- Function: turns the rider's push on the left pedal of an exercise bike into torque. Throw: 170 mm.
- Datum: the bike's centre plane and the crankshaft's axis.
- Shaft: a square that is 18 mm across at its tip, 95 mm out, and widens inwards by 2 degrees a side. An M8 screw with a washer 23 mm across draws the crank on; a 26 mm dust cap covers it.
- Pedal: 9/16 inch x 20 thread, left-handed, so that pedalling doesn't loosen it.
- Side cover: 77 mm out, dished to 66 mm within 78 mm of the axis.
- Load: 1,570 N on the pedal, about 66 mm outside the crank's middle plane, repeated for years.
- 3,000 a year; tooling may be shared with the right side.

Repeated load and a wedge fit call for a tough steel, so the crank is drop-forged in 42CrMo4. The blank is symmetrical about its length. One pair of dies therefore serves both sides, and only the thread's hand differs. The dies ask for 7 degrees of draft and rounded edges.

The arm is 14 mm thick, and its middle plane runs 94 mm out, 10 mm clear of the cover. It narrows from 34 mm at the shaft to about 21 mm and widens again to the pedal's eye. At the waist the offset pedal twists it with 1,570 × 0.066 = 104 N·m, about 110 MPa, and somewhat more where the edges are bevelled.

The boss reaches 22 mm inwards, into the cover's dish, to give the broached square 23 mm of engagement. It is cut 0.04 mm tight. The washer's seat stands 2 mm beyond the shaft's tip, so the screw always pulls on the crank and never bottoms on the shaft.

The model, in FreeCAD:

```python
"""Left crank. The origin is on the shaft's axis, 94 mm out from the bike's centre plane.

z points outward, and the arm runs along -y.
"""

import FreeCAD as App
import Part
from FreeCAD import Vector
from math import atan, cos, radians, sin, tan

CRANK, CRANK_MID, CRANK_BOSS, CRANK_IN, CRANK_EYE, CRANK_RECESS, CRANK_FLOOR, CRANK_BEVEL = 170, 94, 14, 22, 10, 26, 3, 4.5
SQUARE = 18
TAPER = 2
TAPER_GRIP = 0.04
SHAFT_END = 95
PEDAL_THREAD = (14.29, 1.27)  # 9/16 inch x 20


def slope(angle):
    return tan(radians(angle))


SIDES = (1, -1)


def rod(d, height, side, y=0, draft=0):
    """A round boss from the middle plane, narrowing towards its rounded end."""
    cone = Part.makeCone(
        d / 2, d / 2 - height * slope(draft), height, Vector(0, y, 0), Vector(0, 0, side)
    )
    rim = [e for e in cone.Edges if abs(e.CenterOfMass.z - side * height) < 0.01]
    return cone.makeFillet(2.5, rim)


def is_flank(e):
    level = abs(e.Vertexes[0].Z - e.Vertexes[-1].Z) < 0.01
    return level and min(abs(e.CenterOfMass.x), e.CenterOfMass.z) > 1


def arm_outline(z, draft):
    """The arm's outline at height z, with its waist rounded to 200 mm at the middle plane."""
    inset = z * slope(draft)
    upper = atan((17 - 10.5) / 120)
    lower = atan((13 - 10.5) / (CRANK - 120))
    middle = (lower - upper) / 2
    reach = 200 / cos((upper + lower) / 2)
    centre = Vector(10.5 + reach * cos(middle), -120 + reach * sin(middle), z)

    def waist(angle):
        return centre - Vector(cos(angle), sin(angle), 0) * (200 + inset)

    right = [
        Vector(17 - inset * (1 / cos(upper) + tan(upper)), -inset, z),
        waist(-upper),
        waist(middle),
        waist(lower),
        Vector(13 - inset * (1 / cos(lower) + tan(lower)), -CRANK + inset, z),
    ]
    left = [Vector(-p.x, p.y, p.z) for p in right]
    curves = [
        Part.LineSegment(right[0], right[1]),
        Part.Arc(right[1], right[2], right[3]),
        Part.LineSegment(right[3], right[4]),
        Part.LineSegment(right[4], left[4]),
        Part.LineSegment(left[4], left[3]),
        Part.Arc(left[3], left[2], left[1]),
        Part.LineSegment(left[1], left[0]),
        Part.LineSegment(left[0], right[0]),
    ]
    return Part.Wire([c.toShape() for c in curves])


def crank_forging():
    half = Part.makeLoft([arm_outline(0, 7), arm_outline(7, 7)], True, True)
    top = [e for e in half.Edges if abs(e.CenterOfMass.z - 7) < 0.01]
    inner = half.makeFillet(2.5, top).mirror(Vector(0, 0, 0), Vector(0, 0, 1))
    outer = half.makeChamfer(CRANK_BEVEL, [e for e in half.Edges if is_flank(e)])
    outer = outer.makeFillet(2.5, [e for e in outer.Edges if is_flank(e)])

    body = inner.fuse(outer)
    for s, boss in zip(SIDES, (CRANK_BOSS, CRANK_IN)):
        body = body.fuse(rod(42, boss, s, draft=7))
        body = body.fuse(rod(31, CRANK_EYE, s, -CRANK, 7))
    roots = [
        e
        for e in body.Edges
        if abs(e.CenterOfMass.x) + abs(abs(e.CenterOfMass.z) - 7) < 0.01
    ]
    return body.makeFillet(2.5, roots)


def taper_width(z):
    return SQUARE - TAPER_GRIP + 2 * (SHAFT_END - CRANK_MID - z) * slope(TAPER)


def square(z):
    h = taper_width(z) / 2
    return Part.makePolygon(
        [Vector(-h, -h, z), Vector(h, -h, z), Vector(h, h, z), Vector(-h, h, z), Vector(-h, -h, z)]
    )


recess = Part.makeCylinder(CRANK_RECESS / 2, CRANK_BOSS - CRANK_FLOOR, Vector(0, 0, CRANK_FLOOR))
socket = Part.makeLoft([square(-CRANK_IN), square(CRANK_FLOOR)], True, True)
pedal_hole = Part.makeCylinder(PEDAL_THREAD[0] / 2, 2 * CRANK_EYE, Vector(0, -CRANK, -CRANK_EYE))

result = crank_forging().cut(recess).cut(socket).cut(pedal_hole)
Part.show(result)
```
